An air cylinder of 20 mm bore needs its rear end closed, with an air connection and a thread for an optional steadying bracket. All positions are from the shoulder where that bracket seats.

- Bracket: a plain 20.2 mm bore, 3 mm deep, meets the shoulder; beyond it the bracket is tapped M20 x 1.5 for 10 mm.
- Tube: 20 mm bore, 21.3 mm outside, starting 15 mm inside the shoulder. Its end is rolled inward after fitting, with an inside bend radius of at least 0.65 mm, and the joint carries up to 1.2 kN.
- Seal to the tube: O-ring 17.5 x 1.5.
- Bumper: 14 mm body with an 8 mm hole, and a foot of 14.8 x 1.15 mm that clips in. The recess for it opens at 22 mm and is 2.5 mm deep.
- Air: R 1/8 fitting from the side; at least 12.6 mm² from there through the bumper's hole.
- Working pressure 10 bar, proof 15 bar; damp, wiped down.
- 20,000 a year.

Air has to turn from a side port to the middle of the bumper, and the outer end must stay closed. A 4 mm drilling along the axis gives the 12.6 mm². The port is drilled 14.5 mm deep from a flat 12 mm off the axis, so it passes the centre by 2.5 mm and the 4 mm hole opens into it over its full width. An 8 mm funnel joins that hole to the bumper's.

The spigot carries a rounded groove, 0.6 mm deep, whose edges have the 0.65 mm radius that the tube can follow. Next to it, a groove of 17.6 mm diameter squeezes the O-ring by 20%. The bumper's foot clips into a 15 mm undercut.

The boss is 13 mm long with 10.5 mm of thread. Four flats, 24 mm across, give the port a face and a spanner a grip. The cover is turned from 6061-T6 bar, milled, tapped and anodised against the damp.

The part in CadQuery (millimetres):

```python
"""Rear cover."""

from math import cos, radians, sin, tan
import cadquery as cq

BORE = 20
EDGE = 0.3  # broken edges and small lead-ins
DRILL_POINT = 118
COVER_D = 28
COVER_AF = 24
COVER_L = 15
COVER_CHAMFER = 0.5
TUBE_SEAT_D = 22  # the raised ring that the tube butts on, with a 45 degree flank
TUBE_SEAT_L = 0.5  # within the cover's length
NOSE_D = 20  # the boss, M20 x 1.5 (ISO 261); its plain root enters the bracket's plain bore
NOSE_L = 13
NOSE_CHAMFER = 1
PORT_AT = 8  # from the mounting shoulder
PORT_D = 9.728
PORT_THREAD_L = 7.5  # full thread; an R 1/8 fitting enters 7.4 at most
PORT_TAP_L = PORT_THREAD_L + 3.5  # room for the tap's lead of 3 pitches
PORT_DRILL = 8.6
PORT_SINK_D = 10.4
SPIGOT_L = 7
SPIGOT_D = BORE - 0.06
O_GROOVE_AT = 4  # from the tube's end
O_GROOVE_W = 2
O_GROOVE_D = 17.6  # 20% squeeze
RECESS_D = 14  # bumper recess
RECESS_L = 2.5
UNDERCUT_D = 15  # takes the bumper's foot
UNDERCUT_W = 1.3
FUNNEL_D = 8  # the rear airway
FUNNEL_L = 4
THROAT_D = 4  # from there to the rear port
REAR_PORT_L = 14.5
COVER_END = COVER_L + SPIGOT_L
BUMPER_AT = COVER_END - RECESS_L
TUBE_D = 21.3  # precision-drawn cylinder tube, its bore H9 and Ra 0.4 as sold
TUBE_WALL = (TUBE_D - BORE) / 2
ROLL_AT = 2.2  # the groove's middle, from the tube's end
ROLLER_R = TUBE_WALL  # 304 bends no tighter than its thickness
ROLL_EDGE_R = TUBE_WALL  # the spigot's rounded groove edges
ROLL_FLANK = 48  # degrees


def half_section(*points):
    """A face to revolve about Z, from (radius, z) corners."""
    return cq.Workplane("XZ").polyline(points).close()


def ring_section(inner_d, outer_d, start, width):
    """The rectangular section of a ring or groove."""
    return half_section((inner_d / 2, start), (outer_d / 2, start), (outer_d / 2, start + width), (inner_d / 2, start + width))


def roll_points(r, z, root_r, edge_r):
    """Where the three arcs of a rolled groove meet: edge, flank, flank, edge."""
    flank = radians(ROLL_FLANK)
    half, root_half, drop = (root_r + edge_r) * sin(flank), root_r * sin(flank), edge_r * (1 - cos(flank))
    return (r, z - half), (r - drop, z - root_half), (r - drop, z + root_half), (r, z + half)


def roll_section(r, z, root_r, edge_r):
    """The section of a rolled groove in a cylinder of radius r."""
    a, b, c, d = roll_points(r, z, root_r, edge_r)
    flank = radians(ROLL_FLANK)
    edge_x = r - edge_r * (1 - cos(flank / 2))
    edge_z = edge_r * sin(flank / 2)
    root_x = b[0] - root_r * (1 - cos(flank))
    return (
        cq.Workplane("XZ")
        .moveTo(*a)
        .threePointArc((edge_x, a[1] + edge_z), b)
        .threePointArc((root_x, z), c)
        .threePointArc((edge_x, d[1] - edge_z), d)
        .close()
    )


def drill_section(d, top, depth):
    """A drilled hole with its point, from z = top downward."""
    point = d / 2 / tan(radians(DRILL_POINT / 2))
    return half_section((0, top - depth - point), (d / 2, top - depth), (d / 2, top), (0, top))


def cover_blank(port_depth):
    """The cover without the airway along its axis: shoulder on z = 0, thread below it, spigot above, port toward +Y."""
    nose, seat, body_l = NOSE_D / 2, TUBE_SEAT_D / 2, COVER_L - TUBE_SEAT_L
    port_face = cq.Plane(origin=(0, COVER_AF / 2, PORT_AT), xDir=(1, 0, 0), normal=(0, 1, 0))
    # Body with four flats
    cover = (
        cq.Workplane("XY")
        .circle(COVER_D / 2)
        .extrude(body_l)
        .edges("%CIRCLE")
        .chamfer(COVER_CHAMFER)
        .intersect(cq.Workplane("XY").rect(COVER_AF, COVER_AF).extrude(body_l))
    )
    # Seat for the tube's end
    cover = cover.union(half_section((0, body_l), (seat + TUBE_SEAT_L, body_l), (seat, COVER_L), (0, COVER_L)).revolve())
    # Mounting thread
    cover = cover.union(
        half_section((0, -NOSE_L), (nose - NOSE_CHAMFER, -NOSE_L), (nose, NOSE_CHAMFER - NOSE_L), (nose, 0), (0, 0)).revolve()
    )
    # Spigot, with grooves for the rolled tube and the O-ring
    cover = (
        cover.union(ring_section(0, SPIGOT_D, COVER_L, SPIGOT_L).revolve())
        .cut(roll_section(BORE / 2, COVER_L + ROLL_AT, ROLLER_R + TUBE_WALL, ROLL_EDGE_R).revolve())
        .cut(ring_section(O_GROOVE_D, BORE, COVER_L + O_GROOVE_AT, O_GROOVE_W).revolve())
    )
    # Undercut recess for the bumper
    cover = (
        cover.cut(ring_section(0, RECESS_D, BUMPER_AT, RECESS_L).revolve())
        .faces(">Z")
        .edges()
        .chamfer(EDGE)
        .cut(ring_section(0, UNDERCUT_D, BUMPER_AT, UNDERCUT_W).revolve())
    )
    # Port
    port = (
        drill_section(PORT_DRILL, 0, port_depth)
        .revolve()
        .rotate((0, 0, 0), (1, 0, 0), -90)
        .translate((0, COVER_AF / 2, PORT_AT))
    )
    return (
        cover.cut(port)
        .copyWorkplane(cq.Workplane(port_face))
        .cskHole(PORT_D, PORT_SINK_D, 90, depth=PORT_TAP_L)
    )


blank = cover_blank(REAR_PORT_L)
# Airway from the middle of the bumper to the port
result = (
    blank.cut(drill_section(FUNNEL_D, COVER_END, FUNNEL_L).revolve())
    .cut(drill_section(THROAT_D, COVER_END, COVER_END - PORT_AT).revolve())
)
```
